This flange carries a robot joint's torque from its bearing into the next link. Datum: the housing's mouth is z 0, with the bearing on the + side, mm.
- Bearing's inner ring: face z 2, diameter 72.97; eight M5 on 58 from 22.5°, two 4 mm diamond pins at 0° and 135°, 5 proud.
- Bearing's fixed outer ring: 90 across from z 4; its screw heads, on a 100 circle, from z 7.5.
- Housing mouth: bore 110; seal lip for a 100 shaft at z 4.2.
- Link's neck: end at z −0.5; bore 102 for 9.2, then 101 to 14.5 deep. Twenty radial M4 at z −6.75, from 9°; slot for a 3 mm dowel at 180°, z −4. O-ring cord 1.5.
- Cable grommet on the axis: hole 20, panel 1.5. Cable clip: M3 at radius 42, 0°.
- Peak 204 N m; opened for repairs. 1,500 a year.

Everything here is round and must run true, so the part is turned from both ends and then drilled. I choose 7075-T6 because the M4 threads are loaded hard and reopened at repairs. Hard anodising gives the seal lip a surface that lasts.

A 6 mm web meets the bearing, centred by a 73 mm recess. Eight M5 at about 9 kN hold 8 × 9 × 0.15 × 29 = 313 N m by friction, against 204; the two pins let it fit one way only.

The spigot is 101.93 mm, a close fit in the neck, with a slimmer nose of 100.9 mm for the O-ring groove. Its wall is 13 mm thick, so the M4 threads end blind. A 109.4 mm collar nearly fills the mouth and shields the seal. Behind it, a thin skirt gives the lip its 100 mm track and clears the bearing's outer ring by 2.75 mm.

The model, in FreeCAD:

```python
"""Large output flange."""

from math import cos, radians, sin
import FreeCAD as App
import Part
from FreeCAD import Vector

TIGHT = 0.02
PLAY = 0.1
PITCH = {3: 0.5, 4: 0.7}
CLEAR = {5: 5.5}
DOWEL = 3
DOWEL_AT = 3.5
DOWEL_IN = {3: 4.5}
NECK_PLAY = 0.07
SEAL_STEP = 0.5
SEAL_LAND = 1
JOINT_GAP = 0.5
COLLAR_END = 2
TRACK_END = 7
GROMMET_WEB = 1.5
GROMMET_LIP = 2
CLIP_END = 4
SPIGOT_WALL = 8

band, spigot, mouth_bore, track, front = 13, 102, 110, 100, 2
count, screw, neck_screws = 8, 4, 20
out_screw, out_pcd, dish, web = 5, 58, 76, 6
rollers = 74
seal_wide, seal_deep = 2, 1.2
grommet_hole, grommet_d = 20, 25

# stations along the axis
neck = band - JOINT_GAP
reach, seal_bore = neck + 1, spigot - 2 * SEAL_STEP
pilot = reach - SEAL_LAND - seal_wide - 1.3
grommet_z = front - GROMMET_LIP - GROMMET_WEB
flange_end, clip_r = -JOINT_GAP - reach, dish / 2 + CLIP_END

Z = Vector(0, 0, 1)
FLIP = App.Rotation(Vector(1, 0, 0), 180)


def polar(r, angle, z=0):
    return Vector(r * cos(radians(angle)), r * sin(radians(angle)), z)


def turned(points):
    """A round piece through the (diameter, z) corners of its half section."""
    corners = [Vector(d / 2, 0, z) for d, z in points]
    section = Part.Face(Part.makePolygon(corners + corners[:1]))
    return section.revolve(Vector(0, 0, 0), Z, 360)


def stepped(z, *steps, inside=False, lead=0.3):
    """Corners of a shaft or bore that starts at z and runs through (diameter, up to z) steps, with a lead-in on every edge."""
    way, corners = -1 if inside else 1, []
    for k, (d, end) in enumerate(steps):
        before, after = (lead if not 0 <= n < len(steps) else min(lead, way * (d - steps[n][0]) / 4) for n in (k - 1, k + 1))
        corners += [(d - 2 * way * before, z), (d, z + before)] if before > 0 else [(d, z)]
        corners += [(d, end - after), (d - 2 * way * after, end)] if after > 0 else [(d, end)]
        z = end
    return corners


def spread(count, start=0.5):
    return [360 * (k + start) / count for k in range(count)]


def on_face(r, angles, z):
    """Places on a bolt circle; their z points down, out of the face."""
    return [App.Placement(polar(r, a, z), FLIP) for a in angles]


def on_rim(r, angles, z):
    """Places round the rim; their z points outwards."""
    return [App.Placement(polar(r, a, z), App.Rotation(Z, a) * App.Rotation(Vector(0, 1, 0), 90)) for a in angles]


def drilled(places, d, depth, wide=None, tip=0.3):
    """A set of holes. wide: (diameter, depth) of the wider mouth; tip: the drill's point, in diameters."""
    mouth = [(wide[0], 1), (wide[0], -wide[1]), (d, -wide[1])] if wide else [(d, 1)]
    hole = turned([(0, 1), *mouth, (d, -depth), (0, -depth - tip * d)])
    return [hole.transformed(place.toMatrix()) for place in places]


def tapped(places, size, depth):
    return drilled(places, size - PITCH[size], depth + 3 * PITCH[size], (size, depth))


def reamed(places, d, depth, tight=0):
    return drilled(places, d - (0.2 if d > DOWEL else 0.1), depth + 1, (d - tight, depth))


def dowelled(places, d):
    return reamed(places, d, DOWEL_IN[d], TIGHT)


# Spigot, collar, and the gap seal's track with its taper.
# The nose carries the O-ring; the pilot ends at the joint.
outside = stepped(flange_end, (seal_bore - PLAY, -JOINT_GAP - pilot), (spigot - NECK_PLAY, -JOINT_GAP),
                  (mouth_bore - 0.6, COLLAR_END), (track, TRACK_END))
outside = [*outside[:-2], (track, TRACK_END - 1.5), (track - 1.2, TRACK_END)]
bore = stepped(flange_end, (dish, front - web), (grommet_d + 2, grommet_z), (grommet_hole, grommet_z + GROMMET_WEB),
               (grommet_d + 2, front), (rollers - 1, front + 1.5), (track - 4.5, TRACK_END), inside=True)
flange = turned(outside + bore[::-1])

# The O-ring's groove
root, start = seal_bore - 2 * seal_deep, flange_end + SEAL_LAND
gland = turned([(root, start), (seal_bore, start), (seal_bore, start + seal_wide), (root, start + seal_wide)])
flange = flange.cut(gland)

holes = drilled(on_face(out_pcd / 2, spread(count), front - web), CLEAR[out_screw], web + 0.5)
# The pilot centres the flange; two diamond pins, not opposite, let it fit one way only. They hold 170 N m, and the screws' friction 313 more.
holes += reamed(on_face(out_pcd / 2, (0, 180 - 360 / count), front - web), screw, web + 0.5)
holes += tapped(on_face(clip_r, [0], flange_end), 3, 7)
holes += tapped(on_rim(spigot / 2, spread(neck_screws), -JOINT_GAP - neck / 2), screw, SPIGOT_WALL + 0.5)
holes += dowelled(on_rim(spigot / 2, [180], -JOINT_GAP - DOWEL_AT), DOWEL)

result = flange.cut(holes)
Part.show(result)
```
